The control box on the left of an oven needs its top and front. A floor and a back exist already as one piece, with 15 mm welding strips along the bottom front and the top rear.

Datum: the oven's side wall at the box's centre, x outward, y rearward, z up.
- Box: 298 mm deep, 334 mm high, reaching to x 106.
- Side wall: two 4.2 mm tapping screws bite in it at y ±75, z 147.
- Outer front edge: four 4.2 mm tapping screws enter from outside, 9 mm behind the front face, at z −118, −23, 8 and 94. They hold a bulkhead and the control panel.
- Outer top edge: a hinged door closes 2 mm away. It has a lip 14 mm deep and 254 mm long, centred at y 4. A sponge gasket, glued to this part, fills the gap.

Splashes must not reach the wiring. 1,500 a year.

Splashes come from above and in front, so the top and front are one sheet with a single bend, and no seam lies along their common edge. It is 304 stainless, 1.2 mm, laser cut and folded, 106 mm wide.

- **To the side wall:** a 30 mm flange turns down from the top, 274 mm long, with two 4.5 mm clearance holes. It is bedded in silicone sealant. So are the front's edge and the last 18 mm of the top's, at the rear, which have no flange there and only butt against the wall.
- **Outer front edge:** an 18 mm flange turns rearward over 264 mm. The four 3.2 mm pilot holes lie along its middle.
- **Outer top edge:** a 14 mm lip turns down over 254 mm, facing the door's own lip. The gasket is squeezed between two flat faces, not against a raw edge.
- **Reliefs:** each flange ends in a small notch, so the bends don't tear the sheet beside them. The notches go right through the sheet, so they are filled with the same sealant, and so is the 5 x 2.4 mm opening at the top front corner by the wall.

The existing piece's strips lie inside the top and front, and are welded there.

**A strip covers the seam beside the door.** The gasket alone leaves this 2 mm seam open over the last 18 mm at the rear and about 7 mm behind the control panel. The strip is of the same sheet, 294 x 38 mm, and is spot-welded on the top. It steps up 1.5 mm and laps 15 mm over the door, which swings out beneath it. Sealant runs along its inner edge, and fills the hollow under the step as far as this part's own edge. The strip's front corner is cut off slantwise to meet the slanted control panel, and rounded, or a bare corner would stick out ahead of the panel.

CAD program (FreeCAD, mm):

```python
"""Control box hood. The origin is the brief's datum, but x runs inward, so the part lies at negative x."""

import FreeCAD as App
import Part
from FreeCAD import Vector

T = 1.2
CLEAR = 4.5
PILOT = 3.2
SLIP = 0.3
WIDTH = 509
SIDE = WIDTH / 2 - T - SLIP
BOX_SPLIT, BOX_D, BOX_H, BOX_Y, BOX_Z = 359, 298, 334, 659, 323
SEAM_Y, SEAM_L, SEAM_LIP = 663, 254, 14  # the lips and gasket of the top seam
SEAM, LAP, STEP = 2, 15, 1.5  # the seam's width; its cover strip's laps on hood and door, and its rise over the door
PANEL_Y = -121  # where the slanted control panel's face crosses the strip's outer edge
X, Y, Z = Vector(1, 0, 0), Vector(0, 1, 0), Vector(0, 0, 1)


def plane(origin, x, y):
    """The placement with this origin and these x and y directions."""
    return App.Placement(origin, App.Rotation(x, y, x.cross(y)))


def fold(place, x_leg, y_leg, length):
    """A folded strip, its outer corner on the plane's origin and its legs along x and y."""
    z = -length / 2
    outer = 2 * T - 2 * T * 0.5**0.5  # the middles of the bend's two arcs
    inner = 2 * T - T * 0.5**0.5
    wire = Part.Wire([
        Part.makeLine(Vector(0, y_leg, z), Vector(0, 2 * T, z)),
        Part.Arc(Vector(0, 2 * T, z), Vector(outer, outer, z), Vector(2 * T, 0, z)).toShape(),
        Part.makeLine(Vector(2 * T, 0, z), Vector(x_leg, 0, z)),
        Part.makeLine(Vector(x_leg, 0, z), Vector(x_leg, T, z)),
        Part.makeLine(Vector(x_leg, T, z), Vector(2 * T, T, z)),
        Part.Arc(Vector(2 * T, T, z), Vector(inner, inner, z), Vector(T, 2 * T, z)).toShape(),
        Part.makeLine(Vector(T, 2 * T, z), Vector(T, y_leg, z)),
        Part.makeLine(Vector(T, y_leg, z), Vector(0, y_leg, z)),
    ])
    strip = Part.Face(wire).extrude(Vector(0, 0, length))
    strip.Placement = place
    return strip


def lip(body, middle, inward, toward, length, width):
    """A flange turned off an edge, between two bend reliefs."""
    place = plane(middle, inward, toward)
    relief = Part.makeBox(3 * T, T, length + 2 * T, Vector(0, 0, -length / 2 - T))
    relief.Placement = place
    return body.cut(relief).fuse(fold(place, 4 * T, width, length))


def holes(x, points, d, reach=12):
    """Tools for holes along x, at these points in y and z."""
    return [Part.makeCylinder(d / 2, 2 * reach, Vector(x - reach, y, z), X) for y, z in points]


a, b, end = BOX_D / 2, BOX_H / 2, SIDE - BOX_SPLIT

hood = fold(plane(Vector(end / 2, -a, b), Y, -Z), BOX_D, BOX_H, abs(end))
hood = lip(hood, Vector(0, -7, b), -X, -Z, BOX_D - 24, 30)  # bedded on the wall in silicone, which isn't drawn
hood = hood.cut(Part.makeBox(2 * T, 5, 2 * T, Vector(-2 * T, -a, b - 2 * T)))
hood = lip(hood, Vector(end, -a, 0), X, Y, BOX_H - 70, 18)
hood = lip(hood, Vector(end, SEAM_Y - BOX_Y, b), X, -Z, SEAM_L, SEAM_LIP)

# box screws, then the screws of the door and the bulkhead
hood = hood.cut(holes(0, [(y, b - 20) for y in (-75, 75)], CLEAR))
hood = hood.cut(holes(end, [(9 - a, z - BOX_Z) for z in (331, 417, 205, 300)], PILOT))

# the seam's cover strip, welded on the top; the step's small bends are drawn sharp,
# and the sealant under it and in the notches isn't drawn
bend, high = end + 5 * T, b + STEP
near, far = bend + LAP, end - SEAM - LAP
shift = T * (2**0.5 - 1)  # from the lower to the upper corner of a 45 degree bend
profile = [
    (near, b), (bend, b), (bend - STEP, high), (far, high),
    (far, high + T), (bend - STEP + shift, high + T), (bend + shift, b + T), (near, b + T),
]
points = [Vector(x, -BOX_D, z) for x, z in profile]
strip = Part.Face(Part.makePolygon(points + points[:1])).extrude(Y * (2 * BOX_D))

corners = [(near, 3 * T - a), (end - T, 3 * T - a), (far, PANEL_Y), (far, a), (near, a)]
points = [Vector(x, y, b - T) for x, y in corners]
outline = Part.Face(Part.makePolygon(points + points[:1])).extrude(Z * (5 * T))
upright = [e for e in outline.Edges if abs(e.tangentAt(e.FirstParameter).z) > 0.9]
outline = outline.makeFillet(3, upright)
hood = hood.fuse(strip.common(outline))

result = hood.removeSplitter()
Part.show(result)
```
